A finger of a prosthetic hand bends at a second joint by a cord, and a spring opens it again. This piece is the moving half of that joint, and carries the fingertip. Datum: joint axis, along x; z along the tip, y to the back.

- Finger link: a round tongue of 6.5 mm radius, 8.6 wide, on a 2 x 14 mm pin. Behind it a flat shoulder at z = 5.2 must stop the open tip. Travel is 98°.
- Cord: doubled, 0.7 mm, arriving from the front; it ends on a sleeve 2.5 across and 3 long, fitted before the fingertip goes on. Pull up to 190 N, when the drive stalls in a closed fist.
- Cord's guide: a 3 mm pin in a lug of the link, 8.4 mm wide and rounded to 2.9 mm radius. The pin is at y = -6.9, z = -5.6 with the tip open, and at y = -4.6, z = 7.6 at 98°, where the lug stands between the cheeks and must clear this piece.
- Spring: 2.8 mm across, at the back, hooked on a 1 mm pin at y = 2.5, z = 24.4.
- Fingertip: slides on from the end; socket 6.5 x 7.2 mm, ending at z = 26.3. Screws of 2 mm cross at (y, z) = (-0.8, 14.2) and (-0.8, 19.1).
- Finger width: 15 mm at most.
- 1,200 a year. Sweat and dust.

Cord, spring, joint pin and two screws all cross in a piece about 14.5 mm wide. Printing in PA12 makes the slots and the slanted seat among them in one go, which a mould could only do with several slides.

The cheeks leave 9 mm between them, 0.2 mm clear of the tongue on each side. The space inside is cut for more than the 98° of travel, so the joint itself never ends it. At the back the bridge between the cheeks is flat at z = 5.2 and lands on the link's shoulder, which keeps a push on the open tip off the cord.

Beyond the joint a stem of 6.4 x 7 mm runs to z = 26 and fills the fingertip's socket. The cord enters it by a 2 mm slot. Its sleeve lies in a cradle slanted by 20°, where the cord's own pull holds it in line with the first screw until the fingertip is on. The screw then passes through the sleeve and takes the pull: 190 N on 2 x 3.3 mm of nylon is 29 MPa. A 3.2 mm groove at the back takes the spring.

The model, in CadQuery:

```python
"""Tip fork."""

import math
import cadquery as cq

TIP_LEAN = 10
TIP_SWING = 108
RUN, GAP = 0.04, 0.3  # running play of machined fits; room round printed pieces
DIGIT_W = 15
JOINT_Y = 13.5
TONGUE_R = 6.5
TONGUE_W = 8.6
GROOVE_W = 3.2
JOINT_PIN_D = 2
TIP_STOP = 5.2
GUIDE_Y = 7.65
GUIDE_BACK = 6.7
GUIDE_LUG_R = 2.9
GUIDE_LUG_L = 12
SMALL_PIN_D = 1  # pin holes are printed to size; the fitter runs a drill through them
FORK_R, FORK_END, FORK_DISH_D, JOINT_PIN_L = 5.3, 9, 5, 14
TANG_W = 6.4
TANG_Y = (-3.2, 3.8)
TANG_END = 26
TIP_SCREWS = ((-0.8, 14.2), (-0.8, 19.1))
THIMBLE_D, THIMBLE_L, CRADLE_SLANT, TENDON_SLOT_W = 2.5, 3, 20, 2  # the tendon's sleeve lies in a cradle in each wall of its slot
SPRING_PINS = ((3.2, 3.1), (2.5, 24.4))  # in the link, in the fork
FORK_ROWS = [(-6, -7.25, 7.25, -7, 7, 0, 4.5, 4.5), (3, -7.25, 7.25, -6.9, 6.7, 0, 4.5, 4), (FORK_END, -6.1, 6.1, -6.2, 6, 0, 2.6, 2.6)]


def polar(r, degrees):
    return r * math.cos(math.radians(degrees)), r * math.sin(math.radians(degrees))


def figure(width, corners):
    """A prism through corners (y, z), centred across x."""
    return cq.Workplane("YZ").polyline(corners).close().extrude(width / 2, both=True)


def disc(width, d, *centres):
    """Round bars along x at centres (y, z), centred across x."""
    return cq.Workplane("YZ").pushPoints(centres or [(0, 0)]).circle(d / 2).extrude(width / 2, both=True)


def blend(rows, z):
    """The row at z, on curves that pass through the given rows and never overshoot them."""
    rates = [[(v - u) / (b[0] - a[0]) for u, v in zip(a, b)] for a, b in zip(rows, rows[1:])]
    slopes = [rates[0], *([2 * p * q / (p + q) if p * q > 0 else 0 for p, q in zip(a, b)] for a, b in zip(rates, rates[1:])), rates[-1]]
    k = min(max(sum(r[0] <= z for r in rows) - 1, 0), len(rows) - 2)
    h = rows[k + 1][0] - rows[k][0]
    t = (z - rows[k][0]) / h
    return [(1 + 2 * t) * (1 - t) ** 2 * a + t * (1 - t) ** 2 * h * p + t * t * (3 - 2 * t) * b + t * t * (t - 1) * h * q
            for a, b, p, q in zip(rows[k], rows[k + 1], slopes[k], slopes[k + 1])]


def section(z, x0, x1, y0, y1, mid, front, back, count):
    """Points round a row's outline, count to a quarter. Fullness 2 is an ellipse, 6 nearly square."""
    points = []
    for sx, reach, power, order in ((1, y0, front, -1), (1, y1, back, 1), (-1, y1, back, -1), (-1, y0, front, 1)):
        rays = [polar(1, k / 2) for k in range(181)][::order]
        sizes = [(abs(c) ** power + abs(s) ** power) ** (-1 / power) for c, s in rays]
        fine = [cq.Vector((x0 + x1) / 2 + sx * (x1 - x0) / 2 * c * r, mid + (reach - mid) * s * r, z) for (c, s), r in zip(rays, sizes)]
        run = [0]
        for a, b in zip(fine, fine[1:]):
            run.append(run[-1] + (b - a).Length)
        for length in [run[-1] * k / count for k in range(count)]:
            i = sum(r <= length for r in run) - 1
            points.append(fine[i] + (fine[i + 1] - fine[i]) * ((length - run[i]) / (run[i + 1] - run[i])))
    return points


def sculpt(rows, step, count=6):
    """A smooth solid through rows."""
    wires, steps = [], round((rows[-1][0] - rows[0][0]) / step)
    for k in range(steps + 1):
        z, *outline = blend(rows, rows[0][0] + (rows[-1][0] - rows[0][0]) * k / steps)
        points = section(z, *outline, count)
        spline = cq.Edge.makeSpline(points, periodic=True, parameters=list(range(len(points) + 1)))
        wires.append(cq.Wire.assembleEdges([spline]))
    return cq.Workplane(obj=cq.Solid.makeLoft(wires))


def arch(length, width, front, back, centre, degrees):
    """A bar along x that is square in front and half round behind, for the cradle and the guide's lug."""
    plane = cq.Plane(origin=(0, *centre), xDir=(0, *polar(1, degrees)), normal=(1, 0, 0))
    return (
        cq.Workplane(plane)
        .moveTo(-width / 2, front)
        .lineTo(width / 2, front)
        .lineTo(width / 2, back - width / 2)
        .threePointArc((0, back), (-width / 2, back - width / 2))
        .close()
        .extrude(length / 2, both=True)
    )


def fork_cheek():
    """A fork's cheek from the side."""
    return disc(20, 2 * FORK_R).union(
        figure(20, [(-FORK_R, 0), (FORK_R - 0.2, -1.4), (FORK_R + 1.6, 4.5), (FORK_R + 1.6, FORK_END + 3), (-FORK_R, FORK_END + 3)])
    )


def tang(ys):
    """The tang that a tip is screwed onto; the screws draw the tip against its +x side."""
    return (
        cq.Workplane("XY", origin=(0, sum(ys) / 2, FORK_END))
        .rect(TANG_W, ys[1] - ys[0])
        .extrude(TANG_END - FORK_END)
        .edges("|Z")
        .fillet(1.5)
        .faces(">Z")
        .edges()
        .chamfer(0.5)
    )


def guide_lug(width, room=0):
    """A lug of the tendon's guide from the side, as the shut tip sees it."""
    c, s = polar(1, -TIP_LEAN - TIP_SWING)
    y, z = GUIDE_Y - JOINT_Y, -GUIDE_BACK
    centre = (y * c - z * s, y * s + z * c)
    return arch(width, 2 * (GUIDE_LUG_R + room), -GUIDE_LUG_L, GUIDE_LUG_R + room, centre, -90)


inside = TONGUE_W + 0.4
fork = (
    sculpt(FORK_ROWS, 2.5)
    .intersect(fork_cheek())
    .union(tang(TANG_Y))
    .cut(disc(inside, 2 * (TONGUE_R + GAP)))
    .cut(figure(inside, [(-10, 0), (-1.1, 0), (-1.1, 7.6), (-3, FORK_END), (-10, FORK_END)]))
    .cut(figure(inside, [(0, -8), (10, -8), (10, TIP_STOP), (0, TIP_STOP)]))
    .cut(guide_lug(inside, GAP))
)
for side in (-1, 1):
    dish = (
        cq.Workplane("YZ")
        .workplane(offset=side * JOINT_PIN_L / 2)
        .circle(FORK_DISH_D / 2)
        .extrude(side * (DIGIT_W - JOINT_PIN_L / 2))
    )
    fork = fork.cut(dish)

# the spring lies in a groove in the back; the tendon comes in at the front and ends on a thimble, through which the first screw passes
fork = (
    fork.cut(figure(GROOVE_W, [(1, 0), (8, 0), (8, TANG_END), (1, TANG_END)]))
    .cut(figure(TENDON_SLOT_W, [(1, 11.8), (-0.5, 11.8), (0, 6), (-8, 6), (-8, 16.4), (1, 16.4)]))
    .cut(arch(THIMBLE_L + 0.1, THIMBLE_D + RUN, -TANG_W, (THIMBLE_D + RUN) / 2, TIP_SCREWS[0], -90 - CRADLE_SLANT))
    .cut(disc(20, JOINT_PIN_D))
    .cut(disc(20, SMALL_PIN_D, SPRING_PINS[1]))
    .cut(disc(20, 1.6, *TIP_SCREWS))
)

result = fork
```
